When a hoist lowers the 230 °C heating plate of a pipe welder into its outdoor stand, the plate must not touch the frames, which are only 25 and 26 mm from its faces. The plate is 26 mm thick and hangs by two ears on level round rests, 47.625 mm across; a guide is needed on each side of each ear, 1.5 mm from the plate, that also catches an ear coming down 10 mm out of line. The plate with its fittings weighs about 35 kg, and one guide may have to take all of that, 350 N, as a sideways push; 800 guides are needed a year.

Each guide is a laser-cut plate of 3.04 mm S235, 66 mm wide, that sits astride the rest. Its round notch fits the tube and ends 8 mm above the tube's axis, so the cheek drops on from above and is welded along the arc, only on the side away from the plate: a 3 mm bead on the near side would fill the 1.5 mm of play, and the ear would ride up on it.

The flat part rises 22 mm above the tube and holds the ear. Above it a 15 mm lip is bent out by 35 degrees. The lip's tip stands 9.7 mm back from the flat face, which with the 1.5 mm of play catches an ear up to 11 mm out of line. The whole cheek stays within 14 mm of the plate, clear of the frame.

A push of 350 N at the lip's tip gives 350 x 38 = 13,300 N mm just above the tube. On 66 x 3.04² / 6 = 102 mm³ that is 130 MPa, still below yield. The cheek is powder coated with the stand, and the coat may discolour where the hot ear touches it.

The part in OpenSCAD (millimetres):

```openscad
// Rest cheek. Sits astride a rest, whose axis is z; its lip flares toward +z and leads the plate's ear in

$fn = 96;

REST_D = 47.625;
CHEEK_W = 66;
CHEEK_T = 3.04;
CHEEK_FOOT = 8;
CHEEK_H = 46;
CHEEK_LIP = 15;
CHEEK_FLARE = 35;

BEND_STEPS = 14;
eps = 0.01;

// point of the bend at radius r, a degrees along it, as [y, z]
function bend(r, a) = [CHEEK_H + r * sin(a), 2 * CHEEK_T - r * cos(a)];

// side view of the bent plate: x is the part's y, y is its z
module cheek_profile() {
    lip = CHEEK_LIP * [cos(CHEEK_FLARE), sin(CHEEK_FLARE)];
    polygon(concat(
        [[CHEEK_FOOT, 0]],
        [for (i = [0 : BEND_STEPS]) bend(2 * CHEEK_T, CHEEK_FLARE * i / BEND_STEPS)],
        [bend(2 * CHEEK_T, CHEEK_FLARE) + lip, bend(CHEEK_T, CHEEK_FLARE) + lip],
        [for (i = [BEND_STEPS : -1 : 0]) bend(CHEEK_T, CHEEK_FLARE * i / BEND_STEPS)],
        [[CHEEK_FOOT, CHEEK_T]]
    ));
}

module cheek() {
    difference() {
        rotate([90, 0, 90])
            linear_extrude(CHEEK_W, center = true)
                cheek_profile();
        translate([0, 0, -eps])
            cylinder(d = REST_D, h = CHEEK_T + 2 * eps);
    }
}

cheek();
```
